We need 30,000 upper body shells a year for a toy quadcopter. Positions are x/y from its centre, y to the nose, z above the floor, in mm.

The lower shell's 1 mm wall ends at z 44 and leans inward by 10° below that, corners 0/57.5, ±20/54, ±38.6/37.6, ±38.6/23.6, ±26.6/8.5, ±15.2/−57, 0/−59.5, rounded in that order to radii of 60, 14, 6, 6, 8, 6.5 and 36. Its 1.7 mm screws rise through 1.9 mm holes at ±25.5/15 and ±19.5/45.5 from z 41 to 44.5, and at 0/−49 from z 42.6 to 47.4. Arms cross the rim at 45°, 12 to 14 wide, tops at z 49.5.

A top panel, corners 0/40.8, ±14/40.4, ±24/46.4, ±35.6/36.2, ±35.6/24.7, ±23/9.3, ±13.2/−52.3, 0/−54.6, lies on a ball of radius 129 about 0/7, z −64.3, with 2 mm pegs at ±29.5/32, ±17/0 and 0/−42. It traps a button at 0/19.8: six-sided flange, 12 across flats, a corner to the nose, underside z 60.9, stem below. A lamp window, 27 × 1.8, stands at y 42.1.

At −12.5/17 a foam ring, bore 4.4, must be closed and squeezed from z 48.4 to 47.6.

The shell covers the electronics and holds several small pieces in place, all of which go in from above or below. I mould it in ABS with 1 mm walls that lean inward, so it draws straight off its core. The same core forms the four arm notches, 0.1 mm clear of the arms.

The top follows the panel's ball. Under the panel it is mostly cut open, because the panel covers that area anyway. A bridge 10 mm wide stays across the opening. It carries a six-sided cup for the button, with its floor 0.6 mm under the flange and a 9.2 mm hole for the stem. It also carries a hollow post, 6.2 mm across at its end, that closes the foam ring's 4.4 mm bore and presses it down to z 47.6.

Bosses reach down to the five screws. Posts with 2.2 mm holes take the panel's pegs. Six ribs hang 1.5 mm below the rim and guide the shell into the lower wall. Their tips clear that wall by 0.3 to 0.4 mm, so it is the screws, with 0.1 mm of play each way in their holes, that set the shell's final place.

The part in build123d (millimetres):

```python
"""Canopy."""

import math
from build123d import *

ROTOR_XY = 85
ARM_REACH = ROTOR_XY * math.sqrt(2)
ROTORS = {"front left": (135, 53, -1), "front right": (45, 308, 1), "rear right": (-45, 43, -1), "rear left": (-135, 319, 1)}
WALL = 1
DRAFT = 1
PLAY = 0.1
SEAM_Z = 44
PILOT_D = 1.35
BOSS_D = 3.7
BODY_OUTLINE = [(0, 57.5, 60), (20, 54, 14), (38.6, 37.6, 6), (38.6, 23.6, 6), (26.6, 8.5, 8), (15.2, -57, 6.5), (0, -59.5, 36)]
CROWN_R, CROWN_Y, CROWN_Z = 130, 7, 65.7
CANOPY_LEAN = [14, 9, 9, 9, 9, 33]  # degrees, side by side from the nose
CANOPY_OPENING = [(0, 37.5, 0), (24, 37.5, 4), (27, 26, 4), (17, 12, 4), (9.2, -38, 4), (0, -38, 0)]
CANOPY_RIBS = [(10, 55.7, 80), (-10, 55.7, 100), (32.5, 15.9, -38), (-32.5, 15.9, -142), (17.8, -42, -10), (-17.8, -42, -170)]  # x, y, outward heading
PANEL_PEGS = [(29.5, 32), (-29.5, 32), (17, 0), (-17, 0), (0, -42)]
PEG_D = 2
BUTTON_R = 5.6
BUTTON_Y = 19.8
BUTTON_FLANGE_Z = 60.9
BUTTON_CUP_R, BUTTON_CUP_Z, BRIDGE_W = BUTTON_R + 1.8, BUTTON_FLANGE_Z - 0.6, 10
WINDOW_W, WINDOW_T, WINDOW_Y, WINDOW_FOOT_Z = 27, 1.8, 42.1, 52
TRAY_Z = 33
FRAME_Z = 39.8
FRAME_T = 1.2
FRAME_TOP = FRAME_Z + FRAME_T
SHELL_SCREWS = [(25.5, 15, 29.5), (-25.5, 15, 29.5), (19.5, 45.5, TRAY_Z), (-19.5, 45.5, TRAY_Z)]  # x, y, and the height where the screw enters the lower shell, not used here
TAIL_SCREW_Y = -49
TAIL_BOSS_Z = 42.6
BOARD_SIZE, BOARD_Y, BOARD_Z = (36, 50, 1), 17, 44.4
BOARD_TOP = BOARD_Z + BOARD_SIZE[2]
BARO_AT = (-12.5, 0)
FOAM_T = 3
FOAM_SQUEEZE = 0.8
FOAM_CAP_D = 6.2
ARM_ROOT = {"front": 82, "rear": 99}
ARM_KINK, ARM_NECK, ARM_RISE = 49, 19, 3.5
ARM_HALF, ARM_FLARE = 4.2, 0.03
ARM_UP, ARM_DOWN, ARM_BEVEL = 5.5, 3, 1.2
POD_DRAFT = 2


def tan(degrees):
    return math.tan(math.radians(degrees))


def polar(r, degrees):
    return r * math.cos(math.radians(degrees)), r * math.sin(math.radians(degrees))


def post(x, y, z_tip, z_root, d, draft=DRAFT):
    """A round boss or core pin, d across at its tip and wider toward its root."""
    length = abs(z_root - z_tip)
    at = Plane((x, y, z_tip), z_dir=(0, 0, z_root - z_tip))
    return Solid.make_cone(d / 2, d / 2 + length * tan(draft), length, at) if draft else Solid.make_cylinder(d / 2, length, at)


def pin(x, y, z0, z1, d):
    return post(x, y, z0, z1, d, 0)


def pilot(x, y, z_mouth, z_floor):
    """The cored hole for a shell screw."""
    return post(x, y, z_floor, z_mouth, PILOT_D - 0.05, 0.7)


def rib(x, y, z_tip, z_root, length, width, heading=0, draft=DRAFT):
    """A rib or slot, length by width at its tip and wider toward its root."""
    with BuildPart() as bar:
        with BuildSketch(Plane.XY.offset(z_tip)) as tip:
            with Locations((x, y)):
                Rectangle(length, width, rotation=heading)
        extrude(tip.sketch, z_root - z_tip, taper=-draft)
    return bar.part


def slab(x0, x1, y0, y1, z0, z1):
    return Solid.make_box(x1 - x0, y1 - y0, z1 - z0, Plane((x0, y0, z0)))


def outline(half, z, inset=0):
    """The face within a symmetric outline at height z. Each side moves in by inset, one number or one a side."""
    insets = list(inset) if isinstance(inset, list) else [inset] * (len(half) - 1)
    corners = [*half, *[(-x, y, r) for x, y, r in half[-2:0:-1]]]
    insets += insets[::-1]
    points = [Vector(x, y) for x, y, r in corners]
    ways = [(b - a).normalized() for a, b in zip(points, points[1:] + points[:1])]
    moved = []
    for k, point in enumerate(points):
        before, after = ways[k - 1], ways[k]
        turn = before.cross(after).Z
        if abs(turn) > 1e-6:
            moved.append((point + (after * -insets[k - 1] + before * insets[k]) / turn, corners[k][2]))
    with BuildSketch(Plane.XY.offset(z)) as plan:
        Polygon(*[(p.X, p.Y) for p, r in moved[::-1]], align=None)
        for p, r in moved:
            if r:
                fillet(plan.vertices().sort_by_distance(p)[0], r)
    return plan.sketch.face()


def ruled(*faces):
    return Solid.make_loft([face.outer_wire() for face in faces], ruled=True)


def crown(depth=0):
    """The ball whose cap is the top of the body, depth under the top panel's face."""
    return Solid.make_sphere(CROWN_R - depth, Plane((0, CROWN_Y, CROWN_Z - CROWN_R), x_dir=(0, 0, -1), z_dir=(1, 0, 0)))


def crown_z(x, y, depth=0):
    return CROWN_Z - CROWN_R + math.sqrt((CROWN_R - depth) ** 2 - x * x - (y - CROWN_Y) ** 2)


ARMS = [Rot(0, 0, heading) * Pos(ARM_REACH, 0, 0) for heading, blades, hand in ROTORS.values()]
ARM_KINDS = [name.split()[0] for name in ROTORS]


def seam_z(inboard):
    """Height of an arm's seam."""
    return SEAM_Z + ARM_RISE * min(max((ARM_KINK - inboard) / (ARM_KINK - ARM_NECK), 0), 1)


def arm_half(inboard):
    return ARM_HALF + ARM_FLARE * inboard


FOAM_AT = (BARO_AT[0], BARO_AT[1] + BOARD_Y)


def arm_bar(root, side, inset=0, past=0, tip=13):
    """The upper (side 1) or lower (side -1) half of an arm's bevelled bar; with inset, the room in it."""
    height = (ARM_UP if side > 0 else ARM_DOWN) - inset
    bevel = ARM_BEVEL - inset / 2
    sections = []
    for inboard in (root, ARM_KINK, ARM_NECK, tip):
        half = arm_half(inboard) - inset
        lean = half - (height - bevel) * tan(POD_DRAFT)
        right = [(half + past * tan(POD_DRAFT), -past), (lean, height - bevel), (lean - bevel, height)]
        points = [(-inboard, s * y, seam_z(inboard) + side * z) for s, run in ((1, right), (-1, right[::-1])) for y, z in run]
        sections.append(Wire.make_polygon(points))
    return Solid.make_loft(sections, ruled=True)


def arm_notches(side):
    """The ways of the four arms through this shell's wall (side 1) or the lower shell's (side -1)."""
    return [arm * Pos(0, 0, PLAY * (side < 0)) * (arm_bar(ARM_ROOT[kind] + 1, side, -PLAY, past=0.5) & slab(-110, 20 - ARM_ROOT[kind] + 6, -9, 9, 30, 60)) for arm, kind in zip(ARMS, ARM_KINDS)]


def canopy_body(inset=0, past=0):
    """The canopy's outside; with inset, the room in it."""
    levels = [outline(BODY_OUTLINE, z, [inset / math.cos(math.radians(lean)) + (z - SEAM_Z) * tan(lean) for lean in CANOPY_LEAN]) for z in (SEAM_Z - past, CROWN_Z)]
    return ruled(*levels) & crown(WALL + inset)


def canopy_wells():
    """The hollows of the button's cup and of the barometer's cap, both open to the top."""
    return [hexagon(BUTTON_CUP_R, BUTTON_CUP_Z, CROWN_Z + 1, -DRAFT), post(*FOAM_AT, BOARD_TOP + FOAM_T - FOAM_SQUEEZE + WALL, CROWN_Z + 1, FOAM_CAP_D - 1.8, 0.6)]


def hexagon(r, z0, z1, draft=0):
    """A six-sided prism about the power button's axis."""
    with BuildPart() as prism:
        for z in (z0, z1):
            with BuildSketch(Plane.XY.offset(z)) as plan:
                with Locations((0, BUTTON_Y)):
                    RegularPolygon(r - (z - z0) * tan(draft), 6, rotation=30)
                fillet(plan.vertices(), 0.8)
        loft(ruled=True)
    return prism.part


with BuildPart() as canopy:
    add(canopy_body())
    add(canopy_body(WALL, 1), mode=Mode.SUBTRACT)
    inside = canopy_body(WALL / 2, 4)
    # Screw bosses, sockets for the top panel's pegs, and ribs that guide this shell into the lower one
    for x, y, foot, deep in [*[(x, y, FRAME_TOP, 6) for x, y, mouth in SHELL_SCREWS], (0, TAIL_SCREW_Y, TAIL_BOSS_Z, 5.6)]:
        add(post(x, y, foot, CROWN_Z, BOSS_D - 0.1, 0.6) & inside)
        add(pilot(x, y, foot, foot + deep), mode=Mode.SUBTRACT)
    for x, y in PANEL_PEGS:
        add(post(x, y, crown_z(x, y) - 4.4, CROWN_Z, PEG_D + 2.2) & inside)
        add(pin(x, y, crown_z(x, y) - 5, CROWN_Z, PEG_D + 2 * PLAY), mode=Mode.SUBTRACT)
    for x, y, heading in CANOPY_RIBS:
        dx, dy = polar(-2.9, heading)
        add(rib(x + dx, y + dy, SEAM_Z - 1.5, SEAM_Z + 0.1, 2.6, WALL, heading))
        dx, dy = polar(-2.2, heading)
        add(rib(x + dx, y + dy, SEAM_Z, CROWN_Z, 4, WALL, heading, 0.6) & inside)
    # A bridge over the opening carries a cup, in which the panel traps the power button, and a cap for the barometer's foam
    with BuildSketch(Plane.XY.offset(SEAM_Z + 6)):
        add(outline(CANOPY_OPENING, 0))
        with Locations((0, FOAM_AT[1] + 0.5)):
            Rectangle(60, BRIDGE_W, mode=Mode.SUBTRACT)
    extrude(amount=CROWN_Z - SEAM_Z, mode=Mode.SUBTRACT)
    add(hexagon(BUTTON_CUP_R + 1.1, BUTTON_CUP_Z - WALL, CROWN_Z, -DRAFT) & crown(WALL + 0.2))
    add(post(*FOAM_AT, BOARD_TOP + FOAM_T - FOAM_SQUEEZE, CROWN_Z, FOAM_CAP_D, 0.6) & inside)
    add([*canopy_wells(), pin(0, BUTTON_Y, BUTTON_CUP_Z - WALL, BUTTON_CUP_Z, 2 * BUTTON_R - 2)], mode=Mode.SUBTRACT)
    add(slab(-WINDOW_W / 2 - 0.05, WINDOW_W / 2 + 0.05, WINDOW_Y - WINDOW_T / 2 - 0.05, WINDOW_Y + WINDOW_T / 2 + 0.05, WINDOW_FOOT_Z, CROWN_Z), mode=Mode.SUBTRACT)
    add(arm_notches(1), mode=Mode.SUBTRACT)

result = canopy.part
```
